- The lower half of a foot switch that starts and stops a machine; a treadle covers it.
- Datum: middle of the pedal on the floor, y toward the cable.
- Treadle: 64.6 wide inside, front skirt's inside at y = −48.8. Underside at z = 22.8 when up; it must stop there and after 4.1° down at the front.
- Hinge pin: 3 mm, along x at y = 36, z = 17.
- Four rubber feet, 3 high, go underneath.
- Return spring on a peg in a 4.2 hole at y = −28.
- Switch bracket on two M3 press-in studs at x = 12, y = ±4.75.
- Cable bushing at the back, x = 0, z = 12: hole 8 with flats 7.3 apart, for thin sheet.
- A boot presses with 200 N at y = −16.5.
- 1,000 a year.

Thin sheet suits the bushing and the press-in parts, so I fold a tray from 1.21 mm DC01 with all four walls up. The walls also serve as the stops, which saves separate pieces.

The back wall stands 11 mm behind the pin and reaches z = 22.8, so the treadle's tail rests on it when the spring lifts the front. The front wall is 81 mm ahead of the pin. There 4.1° of travel means 81 × sin 4.1° = 5.8 mm, so its top is at z = 17. Of the boot's 200 N it takes 200 × 52.5 / 81 = 130 N, straight down its own plane.

The tray is 63.6 wide and leaves 0.5 mm to the treadle on each side. The side walls rise to 21.5 at the pin's 3.2 mm holes and slope down to 16 at the front, out of the moving treadle's way. Powder coat follows.

The part in build123d (millimetres):

```python
"""Pedal base. A tray; its front wall stops the treadle below, and its back wall above."""

from build123d import *

SHEET_T = 1.21
SHEET_R = 1.2  # inside bend radius
SHEET_BEND = SHEET_T + SHEET_R
STANDOFF_D = 4.2
PEDAL_H = 24
PEDAL_BASE_W = 63.6
PEDAL_FRONT = -45
PEDAL_BACK = 47
PEDAL_WALL_Z = 17
FOOT_H = 3
PEDAL_PIVOT = (36, 17)
PEDAL_PIN_HOLE = 3.2
BASE_EAR_H = 4.5  # above the pivot
BASE_EAR_L = 5
PEDAL_SPRING_Y = -28
SWITCH_HOLES = (-4.75, 4.75)
BRACKET_STUD_X = 12
BRACKET_M = 3
BRACKET_STUDS = [(BRACKET_STUD_X, y) for y in SWITCH_HOLES]
PEDAL_CABLE_Z = 12
CORD_BUSH_HOLE = 8
CORD_BUSH_FLATS = 7.3
CUT = Mode.SUBTRACT


def at_x(x):
    """Drawn in y and z, extruded toward +x."""
    return Plane.YZ.offset(x)


def at_y(y):
    """Drawn in x and z, extruded toward -y."""
    return Plane.XZ.offset(-y)


def at_z(z):
    """Drawn in x and y, extruded toward +z."""
    return Plane.XY.offset(z)


def circles(plane, d, *centres):
    with BuildSketch(plane) as sketch:
        with Locations(*(centres or [(0, 0)])):
            Circle(d / 2)
    return sketch.sketch


def outline(plane, *corners):
    """A polygon; a third number rounds that corner."""
    with BuildSketch(plane) as sketch:
        Polygon(*[c[:2] for c in corners], align=None)
        for c in corners:
            if len(c) > 2:
                fillet(sketch.vertices().sort_by_distance((c[0], c[1], 0))[0], c[2])
    return sketch.sketch


def double_d(plane, d, flats, *centres):
    """A circle with two flats, against turning."""
    with BuildSketch() as shape:
        Circle(d / 2)
        Rectangle(2 * d, flats, mode=Mode.INTERSECT)
    with BuildSketch(plane) as sketch:
        with Locations(*(centres or [(0, 0)])):
            add(shape.sketch)
    return sketch.sketch


def folded(plane, *line, t=SHEET_T, r=SHEET_R):
    """The section of a sheet with square bends; the metal lies left of the line."""
    points = [Vector(*p) for p in line]
    ways = [(b - a).normalized() for a, b in zip(points, points[1:])]
    lefts = [Vector(-w.Y, w.X) * t for w in ways]
    near, far = [line[0]], [tuple(points[0] + lefts[0])[:2]]
    for k, p in enumerate(points[1:-1]):
        turns_left = ways[k].cross(ways[k + 1]).Z > 0
        q = p + lefts[k] + lefts[k + 1]
        near.append((p.X, p.Y, r + t if turns_left else r))
        far.append((q.X, q.Y, r if turns_left else r + t))
    return outline(plane, *near, line[-1], tuple(points[-1] + lefts[-1])[:2], *far[::-1])


side, front, back = PEDAL_BASE_W / 2, PEDAL_FRONT + SHEET_BEND, PEDAL_BACK - SHEET_BEND
ear = PEDAL_PIVOT[1] + BASE_EAR_H
with BuildPart() as base:
    extrude(folded(at_y(back), (-side, ear), (-side, FOOT_H), (side, FOOT_H), (side, ear)), back - front)
    extrude(outline(at_x(0), (front, PEDAL_WALL_Z - 1), (PEDAL_PIVOT[0] - BASE_EAR_L, ear), (front, ear)), side, both=True, mode=CUT)
    extrude(folded(at_x(0), (PEDAL_FRONT, PEDAL_WALL_Z), (PEDAL_FRONT, FOOT_H), (PEDAL_BACK, FOOT_H), (PEDAL_BACK, PEDAL_H - SHEET_T)),
            side - SHEET_BEND, both=True)
    extrude(circles(at_x(0), PEDAL_PIN_HOLE, PEDAL_PIVOT), side, both=True, mode=CUT)
    extrude(double_d(at_y(PEDAL_BACK), CORD_BUSH_HOLE, CORD_BUSH_FLATS, (0, PEDAL_CABLE_Z)), SHEET_T, mode=CUT)
    extrude(circles(at_z(FOOT_H), STANDOFF_D, (0, PEDAL_SPRING_Y)), SHEET_T, mode=CUT)
    extrude(circles(at_z(FOOT_H), BRACKET_M, *BRACKET_STUDS), SHEET_T, mode=CUT)

result = base.part
```
